A servo lies on its side in a plastic box let into the top of a drone's left wing. Design the piece that closes the box and holds the servo, so that the depot can lift both out together.

Origin at the centre of the servo's arm, on the output axis, which runs along x. y is aft and z up. The box is 62 x 76 mm outside, centred on x = -21, y = -9, with its rim at z = 8 and its floor at z = -8.3. A 3 mm hole in the floor at x = -21, y = 16 drains it. M3 inserts wait at x = -21, y = -42 and 24.

The servo's case spans y = -27 to 8.5 and z = ±7.5. Its ears bear on a plane at x = -13, facing outboard, with screw holes at y = -30.5 and 12 for 2.9 mm tapping screws. The arm, 15 mm long, stands up through the top with a 6 mm wide fork on it. At rest it leans 6° forward, and from there it swings about 35° each way. The rod pulls with 80 N at most.

Sun and rain on top. 200 a year.

If the servo hangs from the lid, two screws free both once the rod is unpinned, so I make cover and mount one piece. The cover is a 2 mm plate with the box's own outline and two holes for M3 screws. A slot 10 x 32 mm round the arm lets fork and pin swing. Rain falls in through it and leaves by the box's drain, so the servo has to stand splashes.

Two posts reach down from it to z = -6, one at each end of the case with 0.25 mm of play. Each is 6.5 mm wide and 8 mm deep, with a pilot hole for the tapping screw. The screws take the rod's pull: they have 0.15 mm of play in the ears' 3.2 mm holes, so they bear before the case reaches a post. Even one alone would see only about 21 MPa of shear. If they work loose, the posts still stop the case. 80 N at about 8 mm below the cover bends one post with 0.64 N m, or 11 MPa across the printed layers, which ASA carries.

It prints on its outer face: the visible side comes out flat, and the posts grow upward without supports. ASA stands the sun. A moulding tool for this shape would make little sense at 200 a year.

CAD program (FreeCAD, mm):

```python
"""Left servo carrier."""

import FreeCAD as App
import Part
from FreeCAD import Vector

ARM_T = 2
WING_SERVO = dict(length=35.5, width=15, ears=48.5, pitch=42.5, hole=3.2, up=7.5, down=21.7, axis=8.5, collar=(11, 1.5), spline=(5.9, 3.8, 25), screw=3)
ARM_CROWN = 1.2
BOX_X = -21
BOX_Y = -9
BOX_W = 62
BOX_L = 76
BOX_TOP = 8
BOX_SCREWS = [(BOX_X, BOX_Y + way * (BOX_L / 2 - 5)) for way in (-1, 1)]
COVER_T, POST_T = 2, 8
CLEVIS_W = 6
ARM_Z = WING_SERVO["up"] + WING_SERVO["collar"][1] + WING_SERVO["spline"][1] + ARM_CROWN - ARM_T / 2  # the arm's middle plane over the ears


def ear_holes(servo):
    """Along the case, from the output."""
    return [servo["axis"] - servo["length"] / 2 + way * servo["pitch"] / 2 for way in (-1, 1)]


def rounded_plate(x, y, width, length, radius):
    """A plate of the cover's thickness, centred on x, y, with round corners."""
    plate = Part.makeBox(width, length, COVER_T, Vector(x - width / 2, y - length / 2, BOX_TOP))
    corners = [e for e in plate.Edges if e.BoundBox.XLength < 0.01 and e.BoundBox.YLength < 0.01]
    return plate.makeFillet(radius, corners)


def make_left_servo_carrier():
    """A cover with the servo hanging under it; about the arm's centre"""
    cover = rounded_plate(BOX_X, BOX_Y, BOX_W, BOX_L, 4)
    cover = cover.cut(rounded_plate(0, 0, CLEVIS_W + 4, 32, 2))  # clears the arm, the clevis and its pin
    for x, y in BOX_SCREWS:
        cover = cover.cut(Part.makeCylinder(1.7, COVER_T, Vector(x, y, BOX_TOP)))

    posts = []
    for y in ear_holes(WING_SERVO):
        post = Part.makeBox(POST_T, 6.5, BOX_TOP + 6, Vector(-ARM_Z - POST_T, y - 6.5 / 2, -6))
        hole = Part.makeCylinder(1.15, POST_T, Vector(-ARM_Z - POST_T, y, 0), Vector(1, 0, 0))
        posts.append(post.cut(hole))
    return cover.multiFuse(posts).removeSplitter()


result = make_left_servo_carrier()
Part.show(result)
```
